- Turns the hollow input shaft of a reducer in a robot's forearm joint, while cables pass through the middle.
- Datum: the shaft's end face. The shaft is 34 mm outside and 23 mm inside, without a keyseat. Its end face has four tapped M3 holes on a 29 mm circle.
- A plastic tube, at most 22.5 mm across, runs through the shaft and out past its end. It must not be touched.
- The reducer's case begins 9 mm behind the end face.
- The belt is HTD 3M, 6 mm wide, centred 2 mm behind the end face. The driving pulley has 26 teeth and holds the belt on the side away from the reducer. Reduction about 1.7.
- Peak torque 1.6 Nm, reversing; 3,300 rpm.
- 2,000 a year, in a closed, dry housing.

The shaft's wall is only 5.5 mm and has no keyseat, so the torque goes through its end face. The pulley slips over the shaft with a 34 mm bore, which centres it. A 3 mm web closes the outer end and is screwed to the shaft with four M3. At 3 kN a screw and a friction of 0.15, they carry 4 × 3,000 × 0.15 × 14.5 mm = 26 Nm, against 1.6.

The web's 23 mm hole matches the shaft's and leaves the tube free. 44 teeth give 44 / 26 = 1.69, and leave 2.3 mm of metal between the grooves and the bore. The pulley is 10 mm long and ends 7 mm behind the end face, 2 mm short of the reducer. Its single flange is on that side, since the other pulley guards the opposite one.

It is turned from 6061-T6, grooved and drilled on the mill, and then bored to fit the shaft.

The part in build123d (millimetres):

```python
"""Hollow pulley 44.

z = 0 is the flanged end, next to the reducer, and z points away from it. The shaft's end face meets the web at z = 7.
"""

import math
from collections import namedtuple
from build123d import *

LEAD_IN = 0.5
CLEARANCE = {3: 3.4, 4: 4.5, 5: 5.5, 6: 6.6}
KEYWAY_RISE = {2: 1, 3: 1.4, 5: 2.3}
Ring = namedtuple("Ring", "pcd count size length")  # a circle of screws
Belt = namedtuple("Belt", "pitch width back cord depth root_r flare tip_r pulley_l flange_t flange_rise")  # the grooves are H3M of ISO 13050
HTD_3M = Belt(3, 6, 1.2, 0.38, 1.28, 0.91, 9, 0.26, 10, 1.5, 2)
HollowPulley = namedtuple("HollowPulley", "belt teeth bore hole web ring")  # the bore centres it on a hollow shaft, and its web is screwed to the shaft's end face
PULLEY_44H = HollowPulley(HTD_3M, 44, 34, 23, 3, Ring(29, 4, 3, 8))
X = Vector(1, 0, 0)
Y = Vector(0, 1, 0)


def cross_plane(x, z=0):
    return Plane((x, 0, z), Y, X)


def polar(radius, angle):
    return radius * math.cos(math.radians(angle)), radius * math.sin(math.radians(angle))


def circle_spots(ring):
    return [polar(ring.pcd / 2, (k + 0.5) * 360 / ring.count) for k in range(ring.count)]


def planes_at(plane, spots):
    return [Plane(plane.from_local_coords(spot), plane.x_dir, plane.z_dir) for spot in spots]


Screws = namedtuple("Screws", "mouths size length grip head through", defaults=("Screw", 0))


def ring_screws(plane, ring, grip, through=0):
    return Screws(planes_at(plane, circle_spots(ring)), ring.size, ring.length, grip, through=through)


def outline(points):
    """A polygon; a third number rounds that corner."""
    spots, runs = [Vector(p[0], p[1]) for p in points], []
    for k, spot in enumerate(spots):
        radius = points[k][2] if len(points[k]) > 2 else 0
        if not radius:
            runs.append([spot])
            continue
        back, on = (spots[k - 1] - spot).normalized(), (spots[(k + 1) % len(spots)] - spot).normalized()
        half = math.radians(back.get_angle(on)) / 2
        reach = radius / math.tan(half)
        runs.append([spot + back * reach, spot + (back + on).normalized() * (radius / math.sin(half) - radius), spot + on * reach])
    edges = []
    for run, following in zip(runs, runs[1:] + runs[:1]):
        edges += [Edge.make_three_point_arc(*run)] if len(run) == 3 else []
        edges.append(Edge.make_line(run[-1], following[0]))
    face = Face(Wire(edges))
    return face if face.normal_at().Z > 0 else -face


def turn(points, plane=Plane.XY, mode=Mode.ADD):
    """Revolves an outline of (radius, height) about the plane's normal."""
    revolve(plane * (Plane.XZ * outline(points)), Axis(plane.origin, plane.z_dir), mode=mode)


def disc(plane, diameter, low, high, mode=Mode.ADD):
    turn([(0, low), (diameter / 2, low), (diameter / 2, high), (0, high)], plane, mode)


def prism(plane, sketch, low, high, mode=Mode.ADD):
    extrude(plane.offset(low) * sketch, high - low, dir=plane.z_dir, mode=mode)


def rounded(width, height, radius, at=(0, 0)):
    return outline([(at[0] + i * width / 2, at[1] + j * height / 2, radius) for i, j in ((-1, -1), (1, -1), (1, 1), (-1, 1))])


def drill(mouths, diameter, low, high):
    add([Solid.make_cylinder(diameter / 2, high - low, mouth.offset(low)) for mouth in mouths], mode=Mode.SUBTRACT)


def clear(screws):
    drill(screws.mouths, CLEARANCE[screws.size], 0, screws.grip)


def plain_bore(diameter, low, high, lead=LEAD_IN):
    r = diameter / 2
    return [(r + lead, low), (r, low + lead), (r, high - lead), (r + lead, high)]


def tip_radius(pulley):
    return pulley.teeth * pulley.belt.pitch / (2 * math.pi) - pulley.belt.cord


def belt_middle(belt):
    return belt.pulley_l / 2


def pulley_profile(pulley):
    belt, tip = pulley.belt, tip_radius(pulley)
    inside = plain_bore(pulley.bore, 0, belt.pulley_l, 0.3)
    if isinstance(pulley, HollowPulley):
        floor = belt.pulley_l - pulley.web
        inside[2:] = [(pulley.bore / 2, floor), (pulley.hole / 2, floor), *plain_bore(pulley.hole, 0, belt.pulley_l, 0.3)[2:]]
    return [(tip + belt.flange_rise, 0), (tip + belt.flange_rise, belt.flange_t), (tip, belt.flange_t), (tip, belt.pulley_l)], inside


def web_screws(pulley):
    return ring_screws(Plane.XY.offset(pulley.belt.pulley_l - pulley.web), pulley.ring, pulley.web)


def toothed_section(pulley):
    """Each groove is a narrow vee with a round root, and its flanks are rounded into the lands."""
    belt, tip, flare = pulley.belt, tip_radius(pulley), math.radians(pulley.belt.flare)
    apex, half_pitch = tip - belt.depth + belt.root_r - belt.root_r / math.sin(flare), math.pi / pulley.teeth
    along, across = polar((tip - apex * math.cos(half_pitch)) / math.cos(flare - half_pitch), belt.flare)
    groove = ((Vector(apex + along, -across), belt.tip_r), (Vector(apex, 0), belt.root_r), (Vector(apex + along, across), belt.tip_r))
    spots = [(spot.rotate(Axis.Z, 360 * k / pulley.teeth), radius) for k in range(pulley.teeth) for spot, radius in groove]
    return outline([(spot.X, spot.Y, radius) for spot, radius in spots])


def keyway(diameter, key, length):
    reach = diameter / 2 + KEYWAY_RISE[key]
    prism(Plane.XY, rounded(reach, key, 0, (reach / 2, 0)), 0, length, Mode.SUBTRACT)


pulley = PULLEY_44H

belt, tip = pulley.belt, tip_radius(pulley)
with BuildPart() as part:
    disc(Plane.XY, 2 * (tip + belt.flange_rise), 0, belt.flange_t)
    prism(Plane.XY, toothed_section(pulley), belt.flange_t, belt.pulley_l)
    turn([(0, 0), *pulley_profile(pulley)[1], (0, belt.pulley_l)], mode=Mode.SUBTRACT)
    if isinstance(pulley, HollowPulley):
        clear(web_screws(pulley))
    else:
        keyway(pulley.bore, pulley.key, belt.pulley_l)
        disc(cross_plane(0, belt_middle(belt)), pulley.screw, 0, tip + 1, Mode.SUBTRACT)

result = part.part
```
